The dish aerial on a toy rover needs a stand that a child can turn all the way round and leave pointing anywhere. We need 100,000 a year.

Heights are from the top of the socket it plugs into.
- Socket: ABS, bore 3.4 mm, 4.9 mm deep and open below. Under it is a clear hole of 4.6 mm with 2.5 mm of depth.
- Dish: 16.8 mm across, under 1 g, axis level and 18.2 mm up. It has a peg 3 mm long with three crush edges on 2.7 mm, pressed in with about 35 N.
- A flag pole of 2.4 mm stands 15.4 mm to one side; nothing may touch it in a full turn.
- The stand snaps in by hand, without tools, and must not pull out in play.

To turn smoothly in ABS and still spring, the post is acetal. It snaps in with a peg slit 1.2 mm wide. The shank is 3.25 mm and runs free; near the end a land of 3.6 mm is squeezed by the 3.4 mm bore and gives the friction. Each prong closes 0.1 mm at the land's upper edge, 4.0 mm from its root. Its outer face lies 0.6 mm from its neutral axis, so with acetal's modulus of 2,700 MPa it sees 3 × 2,700 × 0.6 × 0.1 / 4.0² = 30 MPa, about half of acetal's yield. Barbs moulded 0.35 mm proud of the bore, and still 0.2 mm proud once the land has closed the prongs, catch 5.0 mm below the collar, so the 4.9 mm socket has 0.1 mm of play. The tips end 1.4 mm beyond the socket, inside the clear hole.

Above the collar a 3 mm stem carries a small table, 11.2 mm across, and a flat bracket rises from it to the dish. The bracket is 3 mm thick, to match the dish's peg, and its 2.5 mm hole crushes the peg's edges. The table's edge stays more than 8 mm from the flag pole.

All of it lies along one plane, so a plain two-part tool split lengthwise forms slit, barbs and bracket without slides.

The part in CadQuery (millimetres):

```python
"""Dish post, on its own upright axis. Heights are from the ground under the rover: the socket's top, the brief's datum, is at 47.9 and its lower end at 43. x runs toward the rover's tail."""

import cadquery as cq

PIN_PLAY = 0.15  # play of the slit peg's shank in its socket, on the diameter
DRAG = 0.2  # squeeze on the slit peg's land, on the diameter
BARB = 0.35
SEAT_D = 2.5
SPLIT_SEAT_D, SPLIT_SLOT, SPLIT_LAND, SPLIT_TIP, SPLIT_BARB_WIDTH = 3.4, 1.2, 1, 1.3, 1.6
ROOF = 43
SOCKET_TOP = 47.9
POST_COLLAR_D, TABLE_Z, TABLE_D, BRACKET_THICK = 5.2, 54.6, 11.2, 3
DISH_Z = 66.1
FLANK = "XZ"  # (x, height); its normal points to the rover's left
FRONT = "YZ"  # (y, height); its normal points to the tail


def boss(d, start, end):
    return cq.Workplane("XY", origin=(0, 0, start)).circle(d / 2).extrude(end - start)


def split_peg(shoulder, catch):
    """A slit peg that hangs down from its shoulder. Its root runs free; each prong drags on a land and catches behind the socket with a barb."""
    seat, tip = SPLIT_SEAT_D / 2, catch - SPLIT_TIP
    r, land, barb = seat - PIN_PLAY / 2, seat + DRAG / 2, seat + BARB
    base = cq.Workplane("XY", origin=(0, 0, tip))
    length = shoulder - tip
    return (
        cq.Workplane("XZ")
        .polyline([(0, catch + SPLIT_LAND), (land, catch + SPLIT_LAND), (land, catch), (barb, catch), (barb, catch - 0.3), (r - 0.1, tip), (0, tip)])
        .close()
        .revolve(360, (0, 0, 0), (0, 1, 0))
        .intersect(base.box(4 * r, SPLIT_BARB_WIDTH, length, centered=(True, True, False)))
        .union(boss(2 * r, catch, shoulder))
        .cut(base.box(SPLIT_SLOT, 4 * r, length, centered=(True, True, False)))
    )


def make_dish_post():
    table, half = TABLE_Z, BRACKET_THICK / 2
    roofed = (
        cq.Workplane(FRONT)
        .polyline([(-6, table + 0.1), (0, table), (6, table + 0.1), (6, table + 1.3), (0, table + 1.4), (-6, table + 1.3)])
        .close()
        .extrude(6, both=True)
    )
    bracket = (
        cq.Workplane(FLANK)
        .moveTo(5, table + 1)
        .lineTo(4.4, 60)
        .lineTo(2.3, 62.4)
        .lineTo(2.3, DISH_Z)
        .threePointArc((0, DISH_Z + 2.3), (-2.3, DISH_Z))
        .lineTo(-2.3, 62.4)
        .lineTo(-4.4, 60)
        .lineTo(-5, table + 1)
        .close()
        .moveTo(0, DISH_Z)
        .circle(SEAT_D / 2)
        .extrude(half, both=True)
    )
    return (
        boss(TABLE_D, table, table + 1.4)
        .intersect(roofed)
        .union(boss(3, SOCKET_TOP, table + 0.5))
        .union(boss(POST_COLLAR_D, SOCKET_TOP, SOCKET_TOP + 1.4))
        .union(split_peg(SOCKET_TOP, ROOF - 0.1))
        .union(bracket)
    )


result = make_dish_post()
```
